The white front half of a delivery robot's body covers its frame and surrounds the bay door. Datum: on the floor midway between the drive wheels; x across, y rearward, z up, mm.
- It meets the rear half at y = 0. Outside half width there: 215 at z = 330.5, 196 at z = 912, before the roof's edge is rounded to 22 mm. The rear half offers a lip, 1.4 thick and 5 long, to overlap.
- It is fixed from behind with 4.2 mm tapping screws to steel legs at (±80, −205, 415) and to pillars at (±167, −122, 730/835).
- A black field fills the front from z = 510 to the roof, 149 to each side at the bottom and 156 at the top, with 45 mm lower corners. Up to z = 882.5 it is the door frame, bonded from behind; a light bar and the top cover's front edge lie above.
- A top cover fills the roof up to 18 mm from its edge.
- Two speakers sit behind it at (±26, z = 381), beside a 20 W computer that needs air.
- Knocks from trolleys; wiped daily.
- Moulds open in one straight pull.
- 2,000 a year.

A large white skin with bosses, 2,000 a year: I mould it in ABS, 3 mm thick, drawn straight forward.

The flanks would stand parallel to the pull at their widest line. I therefore put that line 20 mm behind the seam, on a flank of 1,150 mm radius, which leaves 1° of draft at y = 0. The bosses, the holes and the door field also run forward, so no slides are needed.

At the seam a 1.3 mm tongue reaches 5 mm under the rear half's lip, so a knock on the rear half can't push its edge in past the front one. The door field cuts the front open up to the roof, which leaves two free jambs. Two bosses on each pillar hold them, and one on each leg holds the lower front. The bosses are 8.4 mm at their ends, with 3.35 mm pilot holes.

Sound and air pass through 138 holes of 3.2 mm, in five staggered rows 300 mm wide. They are small enough to keep fingers out.

The model, in CadQuery:

```python
"""Front body shell."""

import math
import cadquery as cq

BODY_PLAN = (216, 250, 400, 162, 1150)
BODY_TAPER = (19 / 600, 37 / 600)  # lean of flanks and of front and back
PARTING_LEAN = 20  # each flank's widest line lies this far past the seam, for draft
SHUT_OFF = 3  # least lean of a half shell's edge on which the mould's halves shut
WALL, SEAM, LAP = 3, 0.5, 5
CEILING_Z, BODY_Z = (300, 330), (330.5, 912)
SHOULDER_ROUND = 22
TOP_LIP = 17
DOT_Z, DOT_D, DOT_PITCH, DOT_ROW, DOT_COUNT = 381, 3.2, 11, 7, (28, 5)
FRAME_Z, FRAME_HALF, FRAME_R = (510, 882.5), (149, 156), 45
LEG_X = 80
LEG_Y = 205
PILLAR_AT = (167, -116)
PILLAR = 12
PILLAR_SCREW_Z = (730, 835)
LEG_BOSS_Z = 415


def slope(degrees):
    return math.tan(math.radians(degrees))


def level(z):
    return cq.Workplane("XY", origin=(0, 0, z))


def frontal(y):
    """An upright plane at y that looks forward; its x and y are the robot's x and z."""
    return cq.Workplane("XZ", origin=(0, y, 0))


def taper(start, way, length, d, draft):
    """A round pin from start along way that widens by draft degrees a side."""
    return cq.Solid.makeCone(d / 2, d / 2 + length * slope(draft), length, cq.Vector(*start), cq.Vector(*way))


def oblong(z, a, b, front, corner, flank):
    """Eight tangent arcs at height z; the part ahead of y = 0 is the front half of a plan."""
    b += PARTING_LEAN
    side, nose = cq.Vector(a - flank, 0), cq.Vector(0, b - front)
    apart, way = (nose - side).Length, (nose - side).normalized()
    along = ((flank - corner) ** 2 - (front - corner) ** 2 + apart**2) / (2 * apart)
    centre = side + way * along + cq.Vector(-way.y, way.x) * math.sqrt((flank - corner) ** 2 - along**2)
    p, q = (centre + (centre - c).normalized() * corner for c in (side, nose))
    mid = centre + ((p + q) * 0.5 - centre).normalized() * corner
    at = lambda v, i, j: (v.x * i, v.y * j + PARTING_LEAN)
    return (
        level(z)
        .moveTo(*at(p, 1, -1))
        .threePointArc((a, PARTING_LEAN), at(p, 1, 1))
        .threePointArc(at(mid, 1, 1), at(q, 1, 1))
        .threePointArc((0, b + PARTING_LEAN), at(q, -1, 1))
        .threePointArc(at(mid, -1, 1), at(p, -1, 1))
        .threePointArc((-a, PARTING_LEAN), at(p, -1, -1))
        .threePointArc(at(mid, -1, -1), at(q, -1, -1))
        .threePointArc((0, -b + PARTING_LEAN), at(q, 1, -1))
        .threePointArc(at(mid, 1, -1), at(p, 1, -1))
        .close()
    )


def body_sizes(z, inset):
    across, along = (rate * (z - CEILING_Z[0]) for rate in BODY_TAPER)
    return [size - inset - (along if k == 1 else across) for k, size in enumerate(BODY_PLAN)]


def seam_lead(sizes, past=0):
    """The strip ahead of the seam in which a plan's flanks lean less than SHUT_OFF, with straight sides that lean more; it runs past the seam by past."""
    half, flank, lean = sizes[0], sizes[4], math.radians(SHUT_OFF)
    reach, far = flank * math.sin(lean) - PARTING_LEAN, half - flank * (1 - math.cos(lean))
    near = far + (reach + past) * slope(SHUT_OFF + 0.2)
    return [(near, past), (-near, past), (-far, -reach), (far, -reach)]


def ahead(y):
    """All the space of the body that lies ahead of y."""
    return cq.Workplane("XY").box(600, 400, 1000, centered=(True, False, False)).translate((0, y - 400, 0))


def body_skin(inset=0, bottom=BODY_Z[0]):
    sections = [oblong(z, *body_sizes(z, inset)).val() for z in (bottom, BODY_Z[1] - inset)]
    return (
        cq.Workplane(obj=cq.Solid.makeLoft(sections, True))
        .faces(">Z")
        .edges()
        .fillet(SHOULDER_ROUND - inset)
        .intersect(ahead(0))
        .mirror("XZ", union=True)
    )


def black_front():
    """The field of the front that frame, light and brow take up."""
    top = BODY_Z[1] + 20
    low, high = FRAME_HALF
    return (
        frontal(-100)
        .polyline([(-low, FRAME_Z[0]), (low, FRAME_Z[0]), (high, top), (-high, top)])
        .close()
        .extrude(170)
        .edges("|Y and <Z")
        .fillet(FRAME_R)
    )


def black_top(past):
    """The field of the roof that the top cover takes up; the tongue reaches beyond the seam, and so does past."""
    sizes, z = body_sizes(BODY_Z[1], TOP_LIP), BODY_Z[1] - 12
    lead = level(z).polyline(seam_lead(sizes, past)).close().extrude(60)
    return oblong(z, *sizes).extrude(60).union(lead)


def half_shell():
    """The front half of the skin as a wall, with the tongue of the lap joint."""
    bottom = BODY_Z[0] - 5
    around_tongue = (
        cq.Workplane("XY")
        .box(600, 20, 1000, centered=False)
        .translate((-300, -SEAM / 2, 0))
        .cut(body_skin(1.7, bottom))
    )
    return body_skin().intersect(ahead(LAP)).cut(around_tongue).cut(body_skin(WALL, bottom))


def front_bosses():
    """Where the bosses of the front shell end: on the legs and on the pillars."""
    legs = [(side * LEG_X, -LEG_Y, LEG_BOSS_Z) for side in (-1, 1)]
    pillars = [(side * PILLAR_AT[0], PILLAR_AT[1] - PILLAR / 2, z) for side in (-1, 1) for z in PILLAR_SCREW_Z]
    return legs + pillars


bosses = front_bosses()
shell = half_shell().cut(black_top(2 * LAP)).cut(black_front())

boss_limit = body_skin(1)
for p in bosses:
    shell = shell.union(boss_limit.intersect(taper(p, (0, -1, 0), 70, 8.4, 0.6)))

screw_limit = body_skin(WALL + 0.5)
for p in bosses:
    shell = shell.cut(screw_limit.intersect(taper(p, (0, -1, 0), 70, 3.35, -0.5)))

# dotted band: sound and cooling air
dots = []
for row in range(DOT_COUNT[1]):
    count = DOT_COUNT[0] - row % 2
    z = DOT_Z + (row - DOT_COUNT[1] // 2) * DOT_ROW
    dots += [((i - (count - 1) / 2) * DOT_PITCH, z) for i in range(count)]
shell = shell.cut(frontal(-170).pushPoints(dots).circle(DOT_D / 2).extrude(90))

result = shell
```
